A spray tank on a drone is refilled many times a day by people in gloves, and needs a cap that opens in well under a full turn. The neck is 76 mm outside and 70 mm inside; its top 1.5 mm is widened to 72.4 mm for the rim of a sieve, which lies flush with the neck's end and leaves a 65 mm opening. It has four outside thread ribs, each running 58 degrees round, with a lead of 24 mm; they stand 2.2 mm proud, are 3 mm thick at the root and centre 13.6 mm below the neck's end. The neck is 21 mm tall. A foam ring, 76.4 mm outside, 62 mm inside and 2 mm thick, seals on the neck's end when squeezed by 0.6 mm, and must stay with the cap. A thin wire tether needs an anchor on top. Pesticides touch every surface. We use 4,000 caps a year.

Polypropylene stands up to the chemicals and moulds cheaply with its thread in place. Instead of a full thread I use four short lugs, each 24° long. The gaps between the neck's ribs are 90 - 58 = 32°, so the cap drops on and tightens within a quarter turn.

A 24 mm lead is steep, but on this diameter it climbs at only about 5.5°, which friction between plastics should hold. Squeezing the foam by 0.6 mm takes 9° of turn.

Windows in the top, above each lug, let the mould form the lugs' upper faces without an unscrewing core. They begin outside most of the neck's end face, where the foam seals. A low ring, 63 mm across, stretches the foam's bore and keeps it in the cap.

Twelve outside ribs bring the cap to 90 mm for a gloved grip. A small stud on top, 5 mm across at its foot, holds the tether. A wire loop would slip off a plain peg, and one 2 mm tall would be no taller than the hole that the wire needs. So the stud is 5 mm tall and has a 2 mm cross hole, centred 2.5 mm above the cap's top, with 1.5 mm of plastic over it. The hole is drilled after moulding. The drill comes in over the cap's top, so it must stand 50 mm out of its chuck and run in a guide bush.

The model, in CadQuery:

```python
"""Filler cap."""

import math
import cadquery as cq

DRAFT = 1
FILLER_D = 76
CAP_H = 21
CAP_WALL = 2.5
SEAL_BORE = 62
SEAL_T = 2
CAP_LEAD = 24
CAP_STARTS = 4
LUG_SPAN = 24
THREAD_W, THREAD_H, THREAD_SLOPE, THREAD_DROP = 3, 2.2, 0.4, 15


def polar(r, angle):
    return r * math.cos(math.radians(angle)), r * math.sin(math.radians(angle))


def thread_start(section, span):
    """A section of (radius, z) swept along one start of the caps' thread, half of the span each way."""
    rise = CAP_LEAD * span / 360
    path = cq.Wire.makeHelix(CAP_LEAD, rise, section[0][0], cq.Vector(0, 0, section[0][1] - rise / 2))
    start = (
        cq.Workplane("XZ")
        .polyline([(x, z - rise / 2) for x, z in section])
        .close()
        .sweep(cq.Workplane(obj=path), isFrenet=True)
    )
    return start.rotate((0, 0, 0), (0, 0, 1), 45 - span / 2)


def cap_window(neck):
    """The mould reaches the top of a thread lug through this"""
    inner, outer, half = neck / 2 - 0.6, neck / 2 + THREAD_H + 1, LUG_SPAN / 2 + 1
    return (
        cq.Workplane("XY")
        .moveTo(*polar(inner, 45 - half))
        .lineTo(*polar(outer, 45 - half))
        .threePointArc(polar(outer, 45), polar(outer, 45 + half))
        .lineTo(*polar(inner, 45 + half))
        .threePointArc(polar(inner, 45), polar(inner, 45 - half))
        .close()
        .extrude(CAP_H, taper=0.55)
        .mirror("XY")
        .translate((0, 0, CAP_WALL))
    )


def tank_cap(neck, ribs):
    """The inside of its top lies at z = 0; four lugs run under the neck's four thread starts."""
    r, bore, flank = neck / 2, neck / 2 + THREAD_H + 0.3, -THREAD_DROP - THREAD_W / 2
    rim = CAP_WALL - CAP_H
    cap = (
        cq.Workplane("XZ")
        .polyline([(0, 0), (bore, 0), (bore + 0.2, rim), (bore + 3, rim), (bore + 2.7, CAP_WALL - 1.5), (bore + 1.5, CAP_WALL), (0, CAP_WALL)])
        .close()
        .revolve(360, (0, 0, 0), (0, 1, 0))
    )
    grips = (
        cq.Workplane("XY", origin=(0, 0, rim))
        .polarArray(bore + 3, 45 + 180 / ribs, 360, ribs)
        .rect(3, 5)
        .extrude(-rim, taper=DRAFT)
    )
    cap = cap.union(grips)

    window = cap_window(neck)
    lug = thread_start([(r + 0.5, flank + 0.5 * THREAD_SLOPE), (r + 3.4, flank + 3.4 * THREAD_SLOPE), (r + 3.4, -CAP_H), (r + 0.35, -CAP_H)], LUG_SPAN)
    turns = [360 * k / CAP_STARTS for k in range(CAP_STARTS)]
    for turn in turns:
        cap = cap.cut(window.rotate((0, 0, 0), (0, 0, 1), turn))
    for turn in turns:
        cap = cap.union(lug.rotate((0, 0, 0), (0, 0, 1), turn))

    # the lugs end flush with the rim
    below = cq.Workplane("XY", origin=(0, 0, rim)).rect(3 * neck, 3 * neck).extrude(-CAP_H)
    return cap.cut(below)


tether = cq.Workplane("XY", origin=(0, 0, CAP_WALL)).circle(5 / 2).extrude(5, taper=DRAFT)
wire_hole = cq.Workplane("YZ").center(0, CAP_WALL + 2.5).circle(2 / 2).extrude(3, both=True)
seal = (
    cq.Workplane("XY", origin=(0, 0, -SEAL_T))
    .circle((SEAL_BORE + 1) / 2)
    .circle((SEAL_BORE - 2) / 2)
    .extrude(SEAL_T)
)

result = (
    tank_cap(FILLER_D, 12)
    .union(tether)  # for the tether
    .cut(wire_hole)  # its wire's hole, drilled after moulding
    .union(seal)  # the seal is stretched over it
)
```
